- In a humanoid's hip, this piece hangs from the yaw drive and carries the thigh on the pitch axis.
- Datum: pitch axis and the leg's middle plane, outward positive.
- Yaw drive's output: face 72 above, centre 22 outward. Spigot 16, eight M6 threads on a 41 circle, starting 25 behind the face, one 4 mm dowel.
- Pitch drive's output: face at 26 outward. Spigot 16, eight M6 threads on a 41 circle, starting 20 behind the face, four 5 mm dowels.
- Opposite support: a 50 × 65 × 7 bearing on the same axis, its outer ring held in this piece.
- The thigh's plates turn at −22 and +27. Under the yaw drive, the outer one and the pitch drive on it reach 54 from the axis.
- Leads from both hollow shafts meet inside.
- A guard, front or rear, takes two M3 screws 65 above the axis, at +1 and −8.
- Peaks: pitch 396 N m, yaw 160, sideways 320.
- One shape for both legs, turned half round. 100 a year.

Two outputs at right angles and a bearing opposite one of them suggest an upturned U, milled from one piece of 7075-T6.

The outer wall and the top are 13 mm thick, so the M6 heads sink partly in. The inner ear is 10, enough for the 7 mm bearing and a shoulder. The 24 mm between them is room for the leads, and a window in the outer wall lets the yaw lead in.

At 396 N m the screw circle carries 396 / 0.0205 = 19.3 kN. Eight M6 at about 14 kN and a friction of 0.15 grip 16.8 kN, so the dowels take the rest. At the yaw face, two of the eight holes would lie over the outer wall where no key reaches. Six screws grip 12.6 kN against 7.8.

The pitch pilot is reamed from the bearing's side, in one set-up with the bearing seat, which keeps the two in line. Guard threads are cut front and rear, so either leg can use the piece.

The part in FreeCAD (millimetres):

```python
"""Hip bracket."""

import math
import FreeCAD as App
import Part
from FreeCAD import Vector

ANKLE_Z, SHIN, THIGH = 65, 387, 400
KNEE_Z = ANKLE_Z + SHIN
HIP_Z = KNEE_Z + THIGH
HIP_ROLL_Z = 972
HIP_X = 120
LEG_X = 98
GAP = 1  # between a link and the next
PRESS = 0.02
LEAD_IN = 0.5
PITCH = {2: 0.4, 2.5: 0.45, 3: 0.5, 4: 0.7, 5: 0.8, 6: 1, 8: 1.25}
CLEARANCE = {2: 2.4, 2.5: 2.9, 3: 3.4, 4: 4.5, 5: 5.5, 6: 6.6, 8: 9}
COUNTERBORE = {2: 4.2, 2.5: 4.9, 3: 6, 4: 7.6, 5: 9.2, 6: 10.8}
PX, NX, PY, NY, PZ, NZ = Vector(1, 0, 0), Vector(-1, 0, 0), Vector(0, 1, 0), Vector(0, -1, 0), Vector(0, 0, 1), Vector(0, 0, -1)


def polar(r, angle, u=0, v=0):
    return (u + r * math.cos(math.radians(angle)), v + r * math.sin(math.radians(angle)))


def circle_of(pcd, count, first=0):
    return [polar(pcd / 2, first + k * 360 / count) for k in range(count)]


def aim(at, way, across):
    """A frame at a point, its z along way and its x along across."""
    return App.Placement(Vector(*at), App.Rotation(across, way.cross(across), way, "ZXY"))


OUTPUT_PILOT = 16
PLATE = 10  # thickness of the link that a drive seats on
OUT = PLATE + GAP
# bolt circle, thread, count, screw length, grip in the link, dowel, its length, their number
HIP_OUTPUT = (41, 6, 8, 35, 8.5, 5, 30, 4)
YAW_OUTPUT = (41, 6, 8, 40, 9.5, 4, 32, 1)
DOWEL_OUT = 4
IDLER_BEARING = (50, 65, 7)
IDLER_EAR = 10
YAW_SEAT_Z = -37
THIGH_SEAT_X = 37
THIGH_GAP = 22
THIGH_PLATE = 10
THIGH_FLANGE_X, HIP_TOP, HIP_WALL = THIGH_SEAT_X - OUT, HIP_ROLL_Z + YAW_SEAT_Z - OUT - HIP_Z, 13
HIP_PITCH_AT = aim((THIGH_SEAT_X, 0, 0), NX, PZ)
YAW_FLANGE_AT = aim((HIP_X - LEG_X, 0, HIP_TOP + OUT), NZ, Vector(*polar(1, 22.5), 0))
UNDER_EAR = (2, 6)  # two of the yaw flange's eight holes lie over the outer ear and stay empty
HIP_IDLER_AT = aim((-THIGH_GAP - THIGH_PLATE, 0, 0), NX, PZ)


def belt(x, *circles):
    """The outline that a belt takes round circles (y, z, radius), counter-clockwise; a negative radius is a hollow."""
    normals, turns, edges = [], [], []
    for a, b in zip(circles, circles[1:] + circles[:1]):
        normals.append(math.degrees(math.atan2(b[1] - a[1], b[0] - a[0]) - math.acos((a[2] - b[2]) / math.dist(a[:2], b[:2]))))
    for k, (u, v, r) in enumerate(circles):
        sweep = (normals[k] - normals[k - 1]) % 360 - 360 * (r < 0)
        turns.append([Vector(x, *polar(r, normals[k - 1] + sweep * f, u, v)) for f in (0, 0.5, 1)])
    for turn, following in zip(turns, turns[1:] + turns[:1]):
        edges.append(Part.Arc(*turn).toShape())
        edges.append(Part.LineSegment(turn[-1], following[0]).toShape())
    return Part.Face(Part.Wire(edges))


def drill(body, mouths, way, d, depth, lead_in=0):
    """Holes from the mouths along way."""
    holes = [Part.makeCylinder(d / 2, depth, p, way) for p in mouths]
    if lead_in:
        holes += [Part.makeCone(d / 2 + lead_in, d / 2, lead_in, p, way) for p in mouths]
    return body.cut(holes)


def spot(place, x=0, y=0, z=0):
    return place.multVec(Vector(x, y, z))


def heading(place, way=PZ):
    return place.Rotation.multVec(way)


def drive_hub(body, output, place, thickness, in_line=False, skip=()):
    """Pilot bore, dowel holes and screw holes in the link that a drive turns; in_line: reamed from the idler's side, in one set-up with its seat."""
    pcd, m, count, length, grip, dowel, dowel_length, dowels = output
    way = heading(place)
    body = drill(body, [spot(place, z=OUT + thickness * in_line)], heading(place, NZ if in_line else PZ), OUTPUT_PILOT, thickness, LEAD_IN)
    body = drill(body, [spot(place, *p, OUT) for p in circle_of(pcd, dowels)], way, dowel + 0.05, DOWEL_OUT + 0.5, LEAD_IN)
    seats = [spot(place, *p, OUT + grip) for k, p in enumerate(circle_of(pcd, count, 180 / count)) if k not in skip]
    sunk = thickness - grip
    body = drill(body, [p + way * sunk for p in seats], -way, COUNTERBORE[m], sunk)
    return drill(body, seats, -way, CLEARANCE[m], grip)


def idler_seat(body, place, thickness):
    mouth, way = spot(place, z=-IDLER_EAR - GAP), heading(place, NZ)
    body = body.cut(Part.makeCylinder(IDLER_BEARING[1] / 2 - 2, thickness, mouth, way))
    return drill(body, [mouth], way, IDLER_BEARING[1] - PRESS, IDLER_BEARING[2], LEAD_IN)


def thread(body, mouths, way, m, depth):
    """Blind tapped holes in the piece that the screws go into."""
    run_out = 1.5 * PITCH[m]
    body = drill(body, mouths, way, m - PITCH[m], depth + 2 * run_out + 0.1)
    return drill(body, mouths, way, m, depth + run_out)


inner, outer, under = GAP - THIGH_GAP, THIGH_FLANGE_X, HIP_TOP - HIP_WALL

profile = belt(inner, (0, 0, 48), (75, under - 1, -40), (33, HIP_TOP, 2), (-33, HIP_TOP, 2), (-75, under - 1, -40))
bracket = profile.extrude(Vector(outer - inner, 0, 0))
bracket = bracket.cut(Part.makeCylinder(60, 3, Vector(0, 0, HIP_TOP)))

# half-round yaw flange beyond the outer ear
flange = Part.makeCylinder(35, HIP_WALL, Vector(outer, 0, under), PZ, 180)
flange.rotate(Vector(outer, 0, under), PZ, -90)
bracket = bracket.fuse(flange).removeSplitter()

# room between the ears
room = Part.makeBox(outer - HIP_WALL - inner - IDLER_EAR, 120, under + 60, Vector(inner + IDLER_EAR, -60, -60))
room = room.makeFillet(6.5, [e for e in room.Edges if e.BoundBox.YLength > 1])
bracket = bracket.cut(room)

# cable way
cable_way = Part.makeBox(outer, 16.6, under - 33, Vector(0, -8.3, 33))
cable_way = cable_way.makeFillet(5.2, [e for e in cable_way.Edges if e.BoundBox.XLength > 1])
bracket = bracket.cut(cable_way).removeSplitter()

bracket = drive_hub(bracket, YAW_OUTPUT, YAW_FLANGE_AT, HIP_WALL + 6.5, skip=UNDER_EAR)
bracket = drive_hub(bracket, HIP_OUTPUT, HIP_PITCH_AT, HIP_WALL, in_line=True)
bracket = idler_seat(bracket, HIP_IDLER_AT, IDLER_EAR)

# guard screws: M3 x 8 with a grip of 2
for y, way in ((-35, PY), (35, NY)):
    bracket = thread(bracket, [Vector(1, y, HIP_TOP - 7), Vector(-8, y, HIP_TOP - 7)], way, 3, 8 - 2)

result = bracket.removeSplitter()
Part.show(result)
```
